Design a tendon spool for the drive of a robot hand. It turns freely on a 3 mm shaft, and a ratchet ring beneath it locks it to the motor.

Datum: top face of the ratchet ring, on the shaft axis.

- Ring: 13 mm bore, open to 0.8 mm below the datum. It has 48 teeth, 0.35 high and 0.8 wide, from radius 7.5 to 9.4, with square flanks against the tendon's pull, which turns the spool anticlockwise, seen from above.
- Tendon: 0.5 mm braid, arriving 2.6 mm above the datum. It must wind at a radius of 3 mm to its centre, three turns, and end in a knot.
- A shaft bearing starts 5.5 mm above the datum. A wave spring, 3.6 × 4.4 mm and 1.2 long when fitted, presses between it and the spool.
- The next spool's axis is 20.5 mm away. A plate hides everything within 5.3 mm of the axis on the side from which a technician tightens the tendon with a 1.5 mm key.

The pull reaches 167 N. Yearly need: 640.

A drum of 5.5 mm puts the centre of the braid at 3 mm. Its groove is 2.2 mm wide, enough for three turns side by side. Those turns take most of the load: with friction of 0.1, the knot sees 167 × e^(−0.1 × 6π) = 25 N. The knot sits in a pocket under the lower flange, behind a 0.8 mm eye, and a hole in the upper flange lets a needle through to it.

Both flanges are 19 mm across. The lower one reaches over the ratchet teeth and carries the matching ones. The upper one stands 4.2 mm past the plate, with flutes for a finger and eight 1.6 mm holes for the key.

A boss of 12.6 mm fills the ring's bore, and a shallow recess on top centres the spring. The spool is printed in resin for its small teeth and eye, then the bore is drilled to 3.1 mm so that it turns freely on the shaft.

CAD program (build123d, mm):

```python
"""Tendon spool. Turns on the shaft. Its fluted wheel stands out past the plate, with holes for a 1.5 mm key. The tendon's knot lies under an eye.
The datum, the top face of the ratchet ring, is at z = 6.6."""

from build123d import *

DRUM_R = 2.75
WHEEL_R = 9.5
SPOOL_H = 11.3
UPPER_GROOVE = (8.1, 10.3)
RATCHET_Z, RATCHET_T, RATCHET_IN = 5.8, 0.8, 6.5
TEETH, TOOTH_IN, TOOTH_W, TOOTH_H = 48, 7.5, 0.8, 0.35  # a click takes up 0.4 mm, or 12 N
SPOOL_EYE = 4.4
SPOOL_KNOT = 1.5
TOMMY_HOLES, TOMMY_D, TOMMY_AT = 8, 1.6, 7.4
SPOOL_BEARING = (3, 7, 2)
WAVE_SEAT = (4.8, 0.4)
BORE_D = 1.1
EYE_D = 0.8
KNOT_D = 2.2
LEAD_IN = 0.3
SPOOL_BORE = SPOOL_BEARING[0] + 0.1
BANK = Plane.YZ.location  # for a tooth's profile: x along the rim, y up, z outward


def ratchet_teeth(z, play=0):
    """The tendon pulls the spool anticlockwise, against the square faces."""
    back, front = -TOOTH_W / 2, TOOTH_W / 2 + play
    with BuildPart() as teeth:
        with BuildSketch(*[Plane(Rot(0, 0, 360 * k / TEETH) * BANK).offset(TOOTH_IN - 2 * play) for k in range(TEETH)]):
            Polygon((back, z - 0.2), (front, z - 0.2), (front, z + play), (back, z + TOOTH_H + play), align=None)
        extrude(amount=WHEEL_R - TOOTH_IN - 0.1 + 6 * play)
    return teeth.part


(low, high), under, foot = UPPER_GROOVE, RATCHET_Z + RATCHET_T, RATCHET_Z + 0.1
with BuildPart() as spool:
    with BuildSketch(Plane.XZ):
        bore, boss = SPOOL_BORE / 2, RATCHET_IN - 0.2
        Polygon((bore, foot + LEAD_IN), (bore + LEAD_IN, foot), (boss, foot), (boss, under), (WHEEL_R, under), (WHEEL_R, low), (DRUM_R, low),
                (DRUM_R, high), (WHEEL_R, high), (WHEEL_R, SPOOL_H), (bore, SPOOL_H), align=None)
    revolve()
    add(ratchet_teeth(under, play=0.05), mode=Mode.SUBTRACT)
    with BuildSketch(Plane.XY.offset(high)):
        with PolarLocations(TOMMY_AT, TOMMY_HOLES):
            Circle(TOMMY_D / 2)
        with PolarLocations(WHEEL_R + 0.6, 2 * TOMMY_HOLES, 90 / TOMMY_HOLES):
            Circle(1.2)
        with Locations((0, SPOOL_EYE)):  # lets a needle through to the eye
            Circle(BORE_D / 2)
    extrude(amount=SPOOL_H - high, mode=Mode.SUBTRACT)
    with Locations((0, 0, SPOOL_H)):
        Hole(WAVE_SEAT[0] / 2, WAVE_SEAT[1])
    with Locations(Pos(0, SPOOL_EYE, foot) * Rot(180, 0, 0)):
        CounterBoreHole(EYE_D / 2, KNOT_D / 2, SPOOL_KNOT - 0.1, low - foot)

result = spool.part
```
